This part closes the dust-bin bay in the deck of a small robot vacuum cleaner. People take it off by hand to empty the bin. Datum: robot's centre at the floor, x back, y right, z up.

- It fills a recess from z 54 to the deck at z 57, bounded by x -35.45, y ±67.75 and an arc of radius 95.65; corner radius 10.45. Six ribs stand 0.3 mm in from that edge.
- Four openings in the recess's floor, 8.2 mm wide and 2.6 mm deep, lie along its edge: at y ±34 in front and at ±20° on the arc. They narrow downward by 3.5° a side. Their outer walls end at z 46.3, 0.13 mm further in than the recess's edge.
- It holds the bin, whose top is at z 55.2, down against a 1.3 N seal.
- It opens with a fingernail at the rear, where the deck is hollowed over y ±14.
- 200,000 a year, indoors.

The lid has to look flush, hold the bin down and come off with one pull, so plate, ribs and catches are one ABS moulding. The plate is 1.2 mm thick with a 1.1 mm rim that stands on the recess's floor. Two ribs, 60 mm long at x -20 and 80, reach down to z 55.2 and keep the bin on its seal.

Four spring catches hang through the openings and grip the walls by 0.65 mm. Their holding faces slope at 50°, so a pull bends them free without a release. Slits beside each catch free the rim, which makes the spring about 10 mm long. The strain is then 1.5 x 1.1 x 0.65/10² = 1.1 %, which suits ABS for repeated use. The catches taper by 3.5° a side, so the steel that forms their barbs can shut cleanly without a slide.

At the rear, the rim is cut away over 24 mm for a fingernail.

The part in CadQuery (millimetres):

```python
"""Lid."""

import math
import cadquery as cq

WALL = 1.2
THIN = 1.0
DRAFT = 0.7
SHUT_OFF = 3.5
BLEND = WALL / 2
TOP_Z = 57
LID_FRONT, LID_HALF, LID_R, LID_CORNER, LID_GAP = -35, 67.3, 95.2, 10, 0.45
RECESS_Z, FINGER_HALF = 54, 14
CATCH_Y = 34
CATCH_ANGLE = 20
CATCH_W = 7
CATCH_Z = 46.3
CATCH_GRIP = 0.65
CATCH_RAMP = 50
LID_RIM, LID_RIBS, LID_RIB_L = 1.1, (-20, 80), 60
BIN_TOP = 54.2


def polar(r, angle):
    return r * math.cos(math.radians(angle)), r * math.sin(math.radians(angle))


def lean(height, angle=DRAFT):
    return height * math.tan(math.radians(angle))


def hook_section(root, edge, grip, ramp, lead, thickness=THIN):
    """A spring leg that hangs from z = root with its face on x = 0. Its barb reaches under an edge (x, z); the holding face falls by the ramp angle, and a lead-in follows."""
    x, z = edge
    tip = z - lean(grip, ramp)
    foot = tip - 0.25 - lead
    return [(-thickness, root), (0, root), (0.08, z + lean(x - 0.08, ramp)), (x + grip, tip), (x + grip, tip - 0.25), (0.15, foot), (0.1 - thickness, foot)]


def slit_rim(width, foot, root, angle=0):
    """Frees that width of a rim along y, so that a hook under it bends from the plate; the slits open by the angle."""
    spread = 2 * lean(root - foot, angle)
    return (
        cq.Workplane("XY", origin=(0, 0, foot))
        .pushPoints([(-0.5, side * (width + 1) / 2) for side in (1, -1)])
        .rect(3 + spread, 1 + spread)
        .extrude(root - foot, taper=angle)
    )


def lid_outline(grow=0.0):
    """A disc with a straight front and straight sides, its corners rounded."""
    front, half, r, corner = LID_FRONT - grow, LID_HALF + grow, LID_R + grow, LID_CORNER + grow
    # centre of the corner between a side and the disc, and where it meets the disc
    x, y = math.sqrt((r - corner) ** 2 - (half - corner) ** 2), half - corner
    px, py = x * r / (r - corner), y * r / (r - corner)
    return (
        cq.Workplane("XY", origin=(0, 0, RECESS_Z))
        .moveTo(front + corner, -half)
        .lineTo(x, -half)
        .tangentArcPoint((px, -py), relative=False)
        .threePointArc((r, 0), (px, py))
        .tangentArcPoint((x, half), relative=False)
        .lineTo(front + corner, half)
        .tangentArcPoint((front, y), relative=False)
        .lineTo(front, -y)
        .tangentArcPoint((front + corner, -half), relative=False)
        .close()
    )


CATCHES = [*((LID_FRONT, y, 180) for y in (CATCH_Y, -CATCH_Y)), *((*polar(LID_R, a), a) for a in (CATCH_ANGLE, -CATCH_ANGLE))]  # x, y, the way each faces
CATCH_PLACES = [cq.Location(cq.Vector(x, y, 0), cq.Vector(0, 0, 1), a) for x, y, a in CATCHES]

lid = lid_outline().extrude(TOP_Z - RECESS_Z).faces(">Z").edges().fillet(0.3)
recess = lid_outline(-LID_RIM).extrude(TOP_Z - WALL - RECESS_Z, taper=2).faces(">Z").edges().fillet(BLEND)
lid = lid.cut(recess)

# two ribs that hold the bin down on its seal, a notch for a fingernail, and four spring catches
ribs = (
    cq.Workplane("YX", origin=(0, 0, TOP_Z - WALL))
    .pushPoints([(0, x) for x in LID_RIBS])
    .rect(LID_RIB_L, THIN)
    .extrude(TOP_Z - WALL - BIN_TOP - THIN, taper=2)
)
notch = (
    cq.Workplane("XY", origin=(LID_R - 1.5, 0, RECESS_Z))
    .rect(5, 2 * (FINGER_HALF - 2))
    .extrude(TOP_Z - WALL - RECESS_Z, taper=2)
)
lid = lid.union(ribs).cut(notch)

slits = slit_rim(CATCH_W, RECESS_Z, TOP_Z - WALL, SHUT_OFF)
for place in CATCH_PLACES:
    lid = lid.cut(cq.Workplane(obj=slits.val().moved(place)))

section = hook_section(RECESS_Z, (LID_GAP - lean(TOP_Z - CATCH_Z), CATCH_Z), CATCH_GRIP, CATCH_RAMP, 1.2, LID_RIM)
sides = (
    cq.Workplane("YX", origin=(0, 0, TOP_Z - WALL))
    .rect(CATCH_W, 6)
    .extrude(TOP_Z - WALL - CATCH_Z + 3, taper=SHUT_OFF)
)
straight_catch = cq.Workplane("XZ").polyline(section).close().extrude(CATCH_W / 2, both=True).intersect(sides)
round_catch = (
    cq.Workplane("XZ")
    .polyline([(LID_R + x, z) for x, z in section])
    .close()
    .revolve(360, (0, 0, 0), (0, 1, 0))
    .rotate((0, 0, 0), (0, 0, 1), 180)
    .translate((-LID_R, 0, 0))
    .intersect(sides)
)
for k, place in enumerate(CATCH_PLACES):
    catch = straight_catch if k < 2 else round_catch
    lid = lid.union(cq.Workplane(obj=catch.val().moved(place)))

result = lid
```
